Each side wall of a robot's arm column is 5 mm steel plate with a free front edge, which this part stiffens; the shoulder pin loads each wall with up to 15 kN. Seen from the side, with y to the rear and z up from the column's foot, the edge runs straight from (−53, 403) to (5, 700), where the wall ends. The arm swings just inside the wall with 7 mm to spare, a lamp bracket on the outside reaches up to z = 440, and a reinforcing plate outside the wall has a round front edge of 62 mm radius about (99, 668). It works outdoors, and 24 are needed a year.

A 4 mm stiffener on the inside would leave the swinging arm only 3 mm, which is little between welded plates, so it goes on the wall's outer face. A flat strip 4 mm thick and 20 mm wide, welded along the edge, makes that edge 9 mm thick in place of 5. Over those 20 mm the bending stiffness rises by (9/5)³ = 5.8.

The strip leans with the wall's edge and lies flush with it. Its ends are cut level: the lower one at z = 442, 2 mm above the lamp bracket, the upper one at 700 with the wall. At the top it reaches back to y = 25, which leaves at least 16 mm to the shoulder's reinforcing plate.

S235 matches the wall for welding and paint. The laser cuts the leaning outline directly, so the strip needs no trimming on the column.

The model, in FreeCAD:

```python
"""Column front rib, drawn flat: x is to the rear (the brief's y), y is up from the column's foot (its z), and z runs through the thickness."""

import FreeCAD as App
import Part
from FreeCAD import Vector

COLUMN_H = 700
COVER_TOP, COLUMN_TOP_FRONT = (-53, 403), 5
COLUMN_RIB_W, COLUMN_RIB_T, COLUMN_RIB_Z = 20, 4, 442


foot = COVER_TOP[0] + (COLUMN_TOP_FRONT - COVER_TOP[0]) * (COLUMN_RIB_Z - COVER_TOP[1]) / (COLUMN_H - COVER_TOP[1])
corners = [
    Vector(foot, COLUMN_RIB_Z, 0),
    Vector(foot + COLUMN_RIB_W, COLUMN_RIB_Z, 0),
    Vector(COLUMN_TOP_FRONT + COLUMN_RIB_W, COLUMN_H, 0),
    Vector(COLUMN_TOP_FRONT, COLUMN_H, 0),
]
outline = Part.makePolygon(corners + corners[:1])

result = Part.Face(outline).extrude(Vector(0, 0, COLUMN_RIB_T))
Part.show(result)
```
